This ring forms the KF40 port of a vacuum adapter and joins permanently and gas-tight to a 304 tube, 38 mm outside (h10) and 35 mm inside, whose square end, its outer edge bevelled 0.3 mm, stands 3.5 mm behind the sealing face. Measured from that face, the port needs a 55 mm rim 3 mm thick, a back sloped at 15° for the clamp, and a recess 41.2 mm across and 2.5 mm deep for the centring ring; behind the slope, nothing may exceed 44.5 mm across. A soft cap, 55.6 mm inside, rests on the face and hooks 0.4 mm a side behind the rim. The line puts 50 N sideways 200 mm in front of the face, with up to 0.5 bar inside, at 150 °C; in use the bore is under high vacuum. We need 2,000 a year.

The tube is 304, so the ring is 304 too and is welded to it in the bore, leaving no crevice open to the vacuum. The recess ends at 2.5 mm and the tube at 3.5 mm, which leaves a 1 mm weld lip. Behind it a socket, 38.1 mm by 1.5 mm deep, centres the tube and brings the ring to 5 mm thick.

The lip is the weak section. The side load pulls 10.6 N/mm at the seam, 1.55 mm from the socket wall: 6 × 10.6 × 1.55 = 98 MPa, plus about 4 MPa from pressure. 304 yields at about 140 MPa at 150 °C.

The ring is turned from hollow bar. Face, recess, rim and slope are cut on the bar, and the socket follows in light cuts. The rim's rear edge is rounded 0.3 mm, which lets the cap's hooks ride over it; the face's outer edge and the mouths of recess and socket are bevelled 0.3 mm.

The part in OpenSCAD (millimetres):

```openscad
// KF flange. Seal face on z = 0.

$fn = 192;

EDGE = 0.3;  // break on turned edges
NECK_D = 38;  // outside of the tube's end, the neck
END_WALL = 1.5;  // the tube's wall at the weld
SOCKET_PLAY = 0.1;  // on the diameter
KF_D = 55;
KF_THICK = 5;  // the bored type, which takes the tube in a socket
KF_RIM = 3;
KF_BACK_ANGLE = 15;
KF_RECESS_D = 41.2;
KF_RECESS_DEPTH = 2.5;
KF_LIP = 1;  // weld lip between recess and socket, flush with the neck's bore
BORE_D = NECK_D - 2 * END_WALL;
KF_SOCKET_D = NECK_D + SOCKET_PLAY;
KF_SOCKET_DEPTH = KF_THICK - KF_RECESS_DEPTH - KF_LIP;
KF_BACK_D = KF_D - 2 * (KF_THICK - KF_RIM) / tan(KF_BACK_ANGLE);

// Rounded corner between the rim and the clamping cone
rim_turn = 90 - KF_BACK_ANGLE;
rim_arc_r = KF_D / 2 - EDGE;
rim_arc_z = KF_RIM - EDGE * tan(rim_turn / 2);
rim_steps = 10;

module section() {
    polygon(concat(
        [
            [KF_RECESS_D / 2 + EDGE, 0],
            [KF_D / 2 - EDGE, 0],
            [KF_D / 2, EDGE]
        ],
        [
            for (i = [0 : rim_steps])
                let (a = rim_turn * i / rim_steps)
                [rim_arc_r + EDGE * cos(a), rim_arc_z + EDGE * sin(a)]
        ],
        [
            [KF_BACK_D / 2, KF_THICK],
            // Weld socket, which centres the neck
            [KF_SOCKET_D / 2 + EDGE, KF_THICK],
            [KF_SOCKET_D / 2, KF_THICK - EDGE],
            [KF_SOCKET_D / 2, KF_THICK - KF_SOCKET_DEPTH],
            [BORE_D / 2, KF_THICK - KF_SOCKET_DEPTH],
            // Recess for the KF40 centring ring
            [BORE_D / 2, KF_RECESS_DEPTH],
            [KF_RECESS_D / 2, KF_RECESS_DEPTH],
            [KF_RECESS_D / 2, EDGE]
        ]
    ));
}

module flange() {
    rotate_extrude() section();
}

flange();
```
